The thigh of a child's powered leg brace ends in a clamp block, and the knee drive sits behind that block. This part joins them and carries the thigh cuff. One design should serve both legs; 200 a year.

Datum: the knee's axis on the drive's output face, X backward, Y up along the brace's thigh bar. Seen from the knee, the hip lies about 24° forward of Y.

- Output: 12 mm pilot 4 mm high, six M4 on a 24 mm circle, and a 3 mm dowel at (0, 15.5) that stands 5 mm out. The pilot alone must centre.
- The drive's 6 mm stop pin, at 31.75 mm radius, must be stopped just outside -62° and 24°, measured from X toward Y. A plastic guard, 1 mm thick and 17 mm wide, is glued over its path on the child's side to keep fingers out.
- Clamp block: 52 by 72 mm, centre (-118, -36), its seat level with the output face, with M5 screws at ±21 and ±28 mm.
- Cuff, on the child's side: M4 screws at (-70, 63) and (-54, 27).
- A screw of the drive's cover, 50 mm from the axis, must be reachable with a key. With the knee bent 78° it stands at (-49, -10).
- Loads: 35 N m about the axis; 100 N sideways at the foot, 470 mm below.

Everything here lies in one plane, so a flat plate will do: 9.53 mm 6061-T6, laser-cut, which can simply be turned over for the other leg. The laser cuts only the outline and the windows. It cannot hold the pilot's fit, so that bore is reamed to 12 H7, and the slots are milled and the screw holes drilled in the same setting.

The stop pin runs in a 7 mm arc slot whose ends it meets 0.4° beyond the travel. The slot lies on the side away from the arm, so it does not weaken the way to the clamp block.

If the dowel had a round hole, it would fight the pilot. It gets a milled radial slot instead, 3.02 mm wide and 5 mm long, which only clocks the arm. The slot goes right through, so it serves both faces.

A 20 mm window about (-49, -10) lets the key through. One of 38 mm, set a little further out, would save weight, but it would leave only 20 mm of plate between itself and the inner corner over the clamp block, and 7 mm below. The push at the foot would twist the wider strip with about 46 N m and bend it with 23 N m. If that strip took it all, it would see 101 MPa of shear and 76 MPa of bending, together about 190 MPa, where 6061-T6 yields at 276 MPa; the drive's 35 N m could add 54 MPa. That is too little to spare on a leg that takes step after step. With the 20 mm window the wider strip is 37 mm, and 19 mm is left below. If the wider strip took all of the same push, it would see about 93 MPa, and the drive can add 16 MPa. A second window, 56 by 24 mm, takes weight out between the block's four screws. The upper edge rises to a lug for the cuff's two tapped holes.

The part in CadQuery (millimetres):

```python
"""Knee arm. About the knee's axis; X backward, Y up the thigh bar.

The drive's output face lies on z = 9.53 for the left leg, and on z = 0 for the right one, where the plate is turned over.
"""

from math import atan2, cos, degrees, radians, sin
import cadquery as cq

PLATE_10 = 9.53
CLEAR = {3: 3.4, 4: 4.5, 5: 5.5, 6: 6.6}
TIGHT = 0.02
KNEE_BACK = 118
KNEE_DOWN = 270
CRANK = degrees(atan2(KNEE_BACK, KNEE_DOWN))  # the thigh bar points this far ahead of the line from hip to knee
KNEE_RANGE = (4, 90)
NECK_W = 52
KNEE_BLOCK_DOWN = 306
KNEE_BLOCK_L = 72
KNEE_BLOCK_SCREW = (21, 28)
KNEE_WINDOW_D, KNEE_WINDOW_AT = 20, (50, 191.6)  # radius and angle; a key reaches the cover's upper screw through it, and a larger one would weaken the way to the clamp block
DRIVER_HOLES = (46, 40)
LINK_HEAD_R, STOP_PIN_D, STOP_SLOT_W, STOP_MARGIN = 42, 6, 7, 0.4  # a pin lands this many degrees beyond the range
KNEE_SLOT = [CRANK - 90 + a for a in KNEE_RANGE]
DRIVE_PCD = 63.5
PILOT_D = 12
OUTPUT_PCD = 24
DOWEL_D = 3
DOWEL_R = 15.5
DOWEL_SLOT_W, DOWEL_SLOT_L = DOWEL_D + TIGHT, 5  # radial, so that the pilot alone centres a link
THIGH_BAND = (108, 122, 64, 41, 41)
THIGH_CUFF_AT, CUFF_SCREWS = (56, 225), DRIVER_HOLES[1]


def polar(r, angle):
    return r * cos(radians(angle)), r * sin(radians(angle))


def outline(t, *corners):
    """A plate through corners (x, y) or (x, y, radius)."""
    plate = cq.Workplane("XY").polyline([c[:2] for c in corners]).close().extrude(t)
    for c in corners:
        if len(c) > 2:
            plate = plate.edges(cq.selectors.NearestToPointSelector((c[0], c[1], t / 2))).fillet(c[2])
    return plate


def arc_slot(t, r, start, end, width):
    mid, h = (start + end) / 2, width / 2
    (sx, sy), (ex, ey) = polar(r, start), polar(r, end)
    (sdx, sdy), (edx, edy) = polar(h, start - 90), polar(h, end + 90)
    return (
        cq.Workplane("XY")
        .moveTo(*polar(r + h, start))
        .threePointArc(polar(r + h, mid), polar(r + h, end))
        .threePointArc((ex + edx, ey + edy), polar(r - h, end))
        .threePointArc(polar(r - h, mid), polar(r - h, start))
        .threePointArc((sx + sdx, sy + sdy), polar(r + h, start))
        .close()
        .extrude(t)
    )


def stop_slot(t, r, start, end):
    """The slot whose ends a stop pin meets at these angles."""
    play = degrees((STOP_SLOT_W - STOP_PIN_D) / 2 / r)
    return arc_slot(t, r, start + play, end - play, STOP_SLOT_W)


def output_face(link, t, start, end):
    """Cuts a link to take a drive's output: pilot, screws, the dowel's slot (right through, for either leg), and the slot in which the stop pin runs."""
    return (
        link.cut(stop_slot(t, DRIVE_PCD / 2, start - STOP_MARGIN, end + STOP_MARGIN))
        .cut(cq.Workplane("XY").circle(PILOT_D / 2).extrude(t))
        .cut(cq.Workplane("XY").polarArray(OUTPUT_PCD / 2, 0, 360, 6).circle(CLEAR[4] / 2).extrude(t))
        .cut(cq.Workplane("XY").center(0, DOWEL_R).slot2D(DOWEL_SLOT_L, DOWEL_SLOT_W, 90).extrude(t))
    )


KNEE_BLOCK_AT = (-KNEE_BACK, KNEE_DOWN - KNEE_BLOCK_DOWN)
THIGH_CUFF_PLACE = cq.Plane(
    origin=(THIGH_CUFF_AT[0] - KNEE_BACK, KNEE_DOWN - THIGH_CUFF_AT[1], 0),
    xDir=(*polar(1, CRANK), 0),
    normal=(0, 0, 1),
)

(x, y), w, h = KNEE_BLOCK_AT, NECK_W / 2, KNEE_BLOCK_L / 2
lug = THIGH_CUFF_PLACE.toWorldCoords((0, THIGH_BAND[2] / 2, 0))

arm = (
    outline(
        PLATE_10,
        (x - w, y + h, 4), (x - w, y - h, 4), (x + w, y - h, 4), (x + w + 14, y - 2, 20),
        polar(LINK_HEAD_R, -105), polar(LINK_HEAD_R, 68),
        (lug.x + 6, lug.y + 10, 14), (lug.x - 20, lug.y - 6, 10), (x + w, y + h, 10),
    )
    .union(cq.Workplane("XY").circle(LINK_HEAD_R).extrude(PLATE_10))
    .cut(cq.Workplane("XY").center(*polar(*KNEE_WINDOW_AT)).circle(KNEE_WINDOW_D / 2).extrude(PLATE_10))
    .cut(cq.Workplane("XY").center(x, y).slot2D(56, 24, 90).extrude(PLATE_10))
)
arm = output_face(arm, PLATE_10, *KNEE_SLOT)
arm = arm.cut(
    cq.Workplane("XY")
    .center(x, y)
    .rarray(2 * KNEE_BLOCK_SCREW[0], 2 * KNEE_BLOCK_SCREW[1], 2, 2)
    .circle(CLEAR[5] / 2)
    .extrude(PLATE_10)
)
arm = arm.cut(
    cq.Workplane(THIGH_CUFF_PLACE)
    .pushPoints([(0, -CUFF_SCREWS / 2), (0, CUFF_SCREWS / 2)])
    .circle(4 / 2)
    .extrude(PLATE_10)
)

result = arm
```
